An ultrasound probe sits in a two-part clamp on a robot arm, and gel must not creep up between clamp and handle; a pair of these pieces, one on each clamp half, closes the lower end. From the probe's axis at the clamp's lower face, the handle is 16 × 42 mm with 5 mm corners, each clamp half is 62 mm wide and reaches 14 mm out, and the probe's rounded shoulder begins 3 mm below, pressing upward with up to 40 N during a scan. The clamp's edges are rounded, by 1.5 mm outside and 2 mm at the lower face's ends, so that face is flat only over 58 mm of its width and out to 12.5 mm. The closed halves stay 1 mm apart, and leave the handle 0.2 mm of play at each narrow side. The halves part whenever the probe is changed, disinfectant is used daily, and 300 pieces are needed a year.

The piece has to seal against a handle and yield under the probe's shoulder, so it is soft: solid silicone, which gel and disinfectant do not soak into as they would foam. It is flat, so it is laser cut from sheet.

- **Thickness:** 3 mm fills the space between the clamp's face and the probe's shoulder. The shoulder meets rubber before metal.
- **Cut-out:** half of a 15 × 41 mm opening with 4.5 mm corners, which is 0.5 mm smaller all round than the handle's section, so that the edge presses on the handle. An edge of exactly the handle's size would only touch it, and the handle's 0.2 mm of side play or the cutting tolerance would let gel past. With the handle right over to one side, the other side keeps 0.3 mm of squeeze for that tolerance.
- **Outline:** 58 mm wide, and it reaches 12.5 mm from the middle, so that its outer rim is glued to flat metal. The outer corners have a 1.5 mm radius. A lip as wide and deep as the clamp half, 62 and 14 mm, would hang free over the clamp's rounded lower edges by 1.5 mm along the outside and 2 mm at each end, where gel collects and wiping can peel it off.
- **Parting line:** each lip runs 0.2 mm past the middle, so that the two press on each other. Lips that stop even 0.1 mm short of it leave a 0.2 mm slit on each side of the handle, and gel can creep up through it. The pair does not hold the clamp open, as rubber this soft yields to the clamp's four M3 screws.

It is glued to its clamp half and moves with it when the probe is changed.

The model, in CadQuery:

```python
"""Clamp lip. A pair closes the clamp's lower end round the probe. z runs down from the clamp's lower face."""

import cadquery as cq

CLAMP_W = 62
CLAMP_T = 14
CLAMP_EDGE, LIP_T = 1.5, 3
CLAMP_END = 2  # radius at the ends of the clamp's lower face
LIP_SQUEEZE, LIP_OVERLAP = 0.5, 0.2  # on the handle all round, and past the middle against the other lip
PROBE_W = 42
PROBE_T = 16


def probe_section(height, inset=0):
    return (
        cq.Workplane("XY")
        .box(PROBE_T - 2 * inset, PROBE_W - 2 * inset, height, centered=(True, True, False))
        .edges("|Z")
        .fillet(5 - inset)
    )


half, out = CLAMP_W / 2 - CLAMP_END, CLAMP_T - CLAMP_EDGE  # the clamp's lower face is flat this far
lip = (
    cq.Workplane("XY", origin=(-LIP_OVERLAP, 0, 0))
    .box(out + LIP_OVERLAP, 2 * half, LIP_T, centered=(False, True, False))
    .edges("|Z and >X")
    .fillet(CLAMP_EDGE)
    .cut(probe_section(LIP_T, LIP_SQUEEZE))
)

result = lip
```
